- Cross wall in a sheet-steel channel. It separates a 500 W heating element from a wiring room, carries one end of the element and forms part of the earth path.
- Datum: mounting surface z = 0, centreline x = 0, face toward the element y = 0.
- Channel: 99.2 wide inside. Its top flanges leave a 71.6 gap, and nuts under them reach down to z 122.6. The wall must slide 22 mm along beneath them. Cover underside z 125.8; a sheet on the floor reaches z 2.7.
- Side rivets: 4.8 mm, y 12, z 8 and 115.5.
- Element: M6 rod at z 70, with 4 mm pegs at x ±9.
- Wiring side: M4 block screws at x ±36, z 43; a switch 16 across at x -26, z 110, with M3 screws 12 either side; lead grommets for 6.4 holes in 2 mm sheet at x 3 and 21, z 12.
- Load: 100 N down at the rod. 2,000 a year.

The grommets set 2 mm sheet. Galvanised DX51D conducts at its rivets without masking, so it suits the earth path. The many holes of different sizes are laser-cut in one pass, then two flanges are folded and the part is tumbled.

The wall is 98.6 mm wide, which leaves 0.3 mm a side for sliding; the rivets draw it shut. The flanges are 24 mm long, turned toward the wiring room, with the rivets on their middle line.

The main edge stops at z 122, under the channel's nuts. Between the channel flanges a 70 mm wide crest rises to z 125.3, 0.5 mm under the cover, and holds back most of the hot air. The bottom edge at z 3 clears the floor sheet by 0.3 mm.

The rod hole is 6.6 mm and the peg holes 4.5 mm. The pegs stop the element from turning. The switch body gets a 16.5 mm opening, so its sensing face looks into the hot side.

The part in build123d (millimetres):

```python
"""Partition."""

from build123d import *

INCH = 25.4
WIDTH = 4 * INCH
HEIGHT = 5 * INCH
SHEET, BEND_R = 1.2, 1
BASE_H = HEIGHT - SHEET
CLEAR = {3: 3.4, 4: 4.5, 5: 5.5, 6: 6.6}  # clearance holes by thread
SIDE_RIVET_D = 4.8
RIVET_PLAY = 0.1
RIVET_Y = 296.5
SIDE_RIVETS = [(RIVET_Y, 8), (RIVET_Y, 115.5)]
AXIS_Z = 70
PEG_D = 4
PEG_X = (-9, 9)
ROD_HOLES = [(0, CLEAR[6]), *[(x, CLEAR[PEG_D]) for x in PEG_X]]  # x, diameter
PARTITION_T, PARTITION_BEND_R, FLANGE_L = 2, 2, 24
PARTITION_PLAY = 0.3  # a side, to slide in; the rivets draw it shut
PARTITION_W = WIDTH - 2 * (SHEET + PARTITION_PLAY)
PARTITION_Z = (3, 122)
CREST_W, CREST_Z = 70, BASE_H - 0.5  # between the top flanges it rises to the cover
HOT_Y = RIVET_Y - FLANGE_L / 2  # the partition's face toward the element
LEAD_X = 21
GROMMETS = [(3, 12), (LEAD_X, 12)]
GROMMET_HOLE = 6.4
BLOCK_Z = 43
BLOCK_SCREW_X = (-36, 36)
SWITCH_AT = (-26, 110)
SWITCH_D = 16
SWITCH_EAR_PITCH = 24
SWITCH_SCREWS = [(SWITCH_AT[0] + s * SWITCH_EAR_PITCH / 2, SWITCH_AT[1]) for s in (-1, 1)]
PARTITION_HOLES = [((x, AXIS_Z), d) for x, d in ROD_HOLES] + [(at, GROMMET_HOLE) for at in GROMMETS] + [(SWITCH_AT, SWITCH_D + 0.5)]
PARTITION_SCREWS = {3: SWITCH_SCREWS, 4: [(x, BLOCK_Z) for x in BLOCK_SCREW_X]}
PARTITION_HOLES += [(at, CLEAR[d]) for d, places in PARTITION_SCREWS.items() for at in places]
ON_FACE = (Align.CENTER, Align.CENTER, Align.MIN)


def folded(*corners, thickness=SHEET, radius=BEND_R):
    """Section of a bent sheet whose outside runs anticlockwise through the corners."""
    with BuildSketch() as section:
        with BuildLine():
            FilletPolyline(*corners, radius=radius + thickness)
            offset(amount=thickness, side=Side.LEFT)
        make_face()
    return section.sketch


side, (bottom, top) = PARTITION_W / 2, PARTITION_Z
with BuildPart() as partition:
    with BuildSketch(Plane.XY.offset(bottom)):
        add(folded((-side, FLANGE_L), (-side, 0), (side, 0), (side, FLANGE_L), thickness=PARTITION_T, radius=PARTITION_BEND_R))
    extrude(amount=top - bottom, dir=(0, 0, 1))
    with Locations((0, PARTITION_T / 2, top)):
        Box(CREST_W, PARTITION_T, CREST_Z - top, align=ON_FACE)
    for at, d in PARTITION_HOLES:
        with Locations(Plane.XZ), Locations(at):
            Hole(d / 2)
    with Locations(Plane.YZ), Locations([(y - HOT_Y, z) for y, z in SIDE_RIVETS]):
        Hole((SIDE_RIVET_D + RIVET_PLAY) / 2)

result = partition.part
```
